- Supports the rear edge of a printer's 10 mm thick deck, close to where the bed's lift hangs from it.
- Datum: the front face of the frame's rear cross tube, the middle between the two side tubes, and the top of those side tubes.
- Side tubes: facing sides 756 mm apart. The bearer joins them and the rear tube, whose top stands 2 mm higher than theirs.
- The deck lies on 2 mm shims at the datum height, and its rear edge is 5.5 mm in front of the rear tube. Two M5 screws come down through it at x ±170, 11 mm in front of that tube, and reach 13 mm below the datum height.
- Room: the chamber's wall stands 25.5 mm in front of the rear tube; insulation begins 34 mm below the datum height.
- Load: 600 N downward, shared by the shims at the two screws: 300 N of bed and full print, the rest lift, deck and gantry.
- The chamber beside it runs at up to 90 °C.
- Quantity: 60 a year.

The deck ends 5.5 mm short of the rear tube, so its two rear screws have nothing to bite into. The bearer fills that place with solid steel: an S235 flat bar of 16 x 30 mm, sawn to 756 mm, welded to the tubes on three sides and powder coated.

It is solid because the screws fall only 5 mm from its front edge, where a tube's side wall would leave no room for a rivet nut. The M5 threads are blind and 16 mm deep, so the screws' 13 mm all engage.

Sixteen millimetres of width leaves 9.5 mm to the chamber's wall, and 30 mm of height leaves 4 mm over the insulation.

Even without help from the rear tube it would carry the load. Each shim brings 300 N, 208 mm from the bar's end, which makes 62,400 N mm. At the threaded hole about 1,800 mm³ is left, so the stress is 35 N/mm².

The part in build123d (millimetres):

```python
"""Deck bearer. x counts from the middle between the side tubes, y from the printer's front and z from the side tubes' top; the rear tube's front face is y = 808.5."""

import math
from build123d import *

D = 840
BEVEL_Y = 50
T = 1.5
TUBE = 30
FRAME_Y = BEVEL_Y + T
FRONT, REAR = FRAME_Y + TUBE / 2, D - T - TUBE / 2
INSIDE_Y = (FRONT + TUBE / 2, REAR - TUBE / 2)
HUB_THREAD = 30
DECK_Y = (82, 803)
BEARER_W, BEARER_HOLES = 16, [(x, DECK_Y[1] - 5.5) for x in (-170, 170)]  # carries the deck where the Z axis hangs from it
Y_RAIL_X = 393
PITCH = {2: 0.4, 3: 0.5, 4: 0.7, 5: 0.8, 6: 1, 8: 1.25, 10: 1.5, HUB_THREAD: 1.5}
X, Y, Z = Vector(1, 0, 0), Vector(0, 1, 0), Vector(0, 0, 1)
AXES = {"x": X, "y": Y, "z": Z}
CUT = Mode.SUBTRACT


def about(middle, size):
    return middle - size / 2, middle + size / 2


def raise_sketch(axis, sketch, span, mode=Mode.ADD):
    """Extrudes a sketch along an axis, between two levels."""
    plane = {"x": Plane.YZ.offset(min(span)), "y": Plane.XZ.offset(-min(span)), "z": Plane.XY.offset(min(span))}[axis]
    extrude(plane.location * sketch, amount=max(span) - min(span), dir=AXES[axis], mode=mode)


def block(x, y, z, mode=Mode.ADD):
    with Locations((sum(x) / 2, sum(y) / 2, sum(z) / 2)):
        Box(abs(x[1] - x[0]), abs(y[1] - y[0]), abs(z[1] - z[0]), mode=mode)


def rod(axis, d, places, span, mode=Mode.ADD):
    with BuildSketch(mode=Mode.PRIVATE) as outline:
        with Locations(*places):
            Circle(d / 2)
    raise_sketch(axis, outline.sketch, span, mode)


def drill(axis, d, places, span):
    rod(axis, d, places, span, CUT)


def tap_blind(axis, d, places, span):
    """A thread from the face at span[0] to span[1], with its core hole three pitches deeper."""
    drill(axis, d, places, span)
    drill(axis, d - PITCH[d], places, (span[1], span[1] + math.copysign(3 * PITCH[d], span[1] - span[0])))


with BuildPart() as bearer:
    block(about(0, 2 * Y_RAIL_X - TUBE), (INSIDE_Y[1] - BEARER_W, INSIDE_Y[1]), (-TUBE, 0))
    tap_blind("z", 5, BEARER_HOLES, (0, -16))

result = bearer.part
```
